Each wheel of a small robot turns on a fixed axle, clamped through two parallel side plates. Something has to keep the plates apart where the axle's nut pulls them together.

- The plates' facing sides are 25.4 mm apart.
- The axle's shank is 20 mm in diameter and passes square through both plates.
- The axle stands in slots 20.2 mm wide and slides 5 mm along them to set a chain. The part moves with it. At one end of travel, the slot reaches 15.1 mm from the axle's centre.
- The M12 nut pulls up to 17 kN.
- A frame rail runs parallel to the slots, 29.8 mm below the axle's centre.
- Four are needed a year.

A plain ring round the axle does this job: turned from 6061-T6 bar, bored, parted off and faced to 25.4 mm, so that the plates stay flat when the nut is tightened.

The slot sets the outside diameter. The end face has to bear beyond the slot's end, 15.1 mm from the centre. At 32 mm diameter it still reaches 15.5 mm after its 0.5 mm chamfer, and it clears the rail below by 13.8 mm.

The 20.5 mm bore slips over the shank without locating on it; the slots do that. Less the part over the slot, roughly 300 mm² of end face carries the 17 kN at under 60 MPa. Aluminium is enough, and steel would only add weight.

The part in CadQuery (millimetres):

```python
"""Axle sleeve."""

import cadquery as cq

TUBE = 25.4
BREAK = 0.5  # lead-in on turned ends and bores
AXLE_SHANK = 20
AXLE_FOOT = (32, 4)

result = (
    cq.Workplane("XY")
    .circle(AXLE_FOOT[0] / 2)
    .circle((AXLE_SHANK + 0.5) / 2)
    .extrude(TUBE)
    .faces("<Z or >Z")
    .edges()
    .chamfer(BREAK)
)
```
